Carry a magnet ring on the rear of a tube, so that a fixed sensor can read a robot joint's output angle. Take the ring's sensed face as zero, mm positive rearward.

The ring is 29 bore, 44.5 outside and 2 thick, from −2 to 0. The sensor's face is at 0.5, and that gap is set by gauge on assembly: the carrier must be able to slide 0.3 either way before it is bonded. The tube's seat is 23.45 across and runs from −4.9 to 6.9.

A fast cup surrounds the place. Its recess is 46.5 across, its floor lies at −4.3, and a 31 hole goes on through the floor. The output turns at no more than 20 rpm and puts no real load on the carrier. It runs dry, indoors. We make 1,000 joints a year with one each.

With hardly any load, the room inside the fast cup sets the shape. A sleeve 4.6 mm long gives the bond its length on the tube. It is 29 mm outside, so it passes the cup's 31 mm hole with 1 mm all round.

A web 1.6 mm thick spreads to 44.5 mm behind the magnet ring. It supports the whole ring and stays 0.7 mm above the cup's floor. Past the web the sleeve continues as a pilot through the ring's full 2 mm, and ends level with the sensed face.

The sleeve starts at −4.6, which leaves the 0.3 mm of forward travel that the gauge setting needs.

It is turned and parted off from hollow bar in free-cutting steel 11SMnPb30, finished in a collet so that bore and pilot run true, and blackened.

CAD program (build123d, mm):

```python
"""Output encoder hub. Holds the magnet ring on the tube.

z runs rearward; the ring's sensed face, the brief's zero, is at z = 44.1
"""

from build123d import *

EDGE = 0.3
BOND = 0.05
TUBE_END_D = 23.5
TRACK_Z = 42.1
TRACK_T = 2
OUTPUT_TRACK = (29, 44.5)
OUTPUT_HUB_Z, OUTPUT_HUB_WEB = 39.5, 1.6


def chamfered(corners):
    """(diameter, z) points of a turned outline; a third number chamfers that corner."""
    points = []
    for k, (d, z, *size) in enumerate(corners):
        if not size:
            points.append((d, z))
            continue
        for other in (corners[k - 1], corners[(k + 1) % len(corners)]):
            way = Vector((other[0] - d) / 2, other[1] - z).normalized() * size[0]
            points.append((d + 2 * way.X, z + way.Y))
    return points


def half_section(corners):
    with BuildSketch(Plane.XZ) as section:
        with BuildLine():
            Polyline([(d / 2, z) for d, z in chamfered(corners)], close=True)
        make_face()
    return section.sketch


OUTPUT_HUB = [
    (TUBE_END_D, TRACK_Z + TRACK_T, EDGE), (OUTPUT_TRACK[0] - BOND, TRACK_Z + TRACK_T, EDGE), (OUTPUT_TRACK[0] - BOND, TRACK_Z), (OUTPUT_TRACK[1], TRACK_Z, EDGE),
    (OUTPUT_TRACK[1], TRACK_Z - OUTPUT_HUB_WEB, EDGE), (OUTPUT_TRACK[0], TRACK_Z - OUTPUT_HUB_WEB), (OUTPUT_TRACK[0], OUTPUT_HUB_Z, EDGE), (TUBE_END_D, OUTPUT_HUB_Z, 0.2)]

with BuildPart() as hub:
    revolve(half_section(OUTPUT_HUB), Axis.Z)

result = hub.part
```
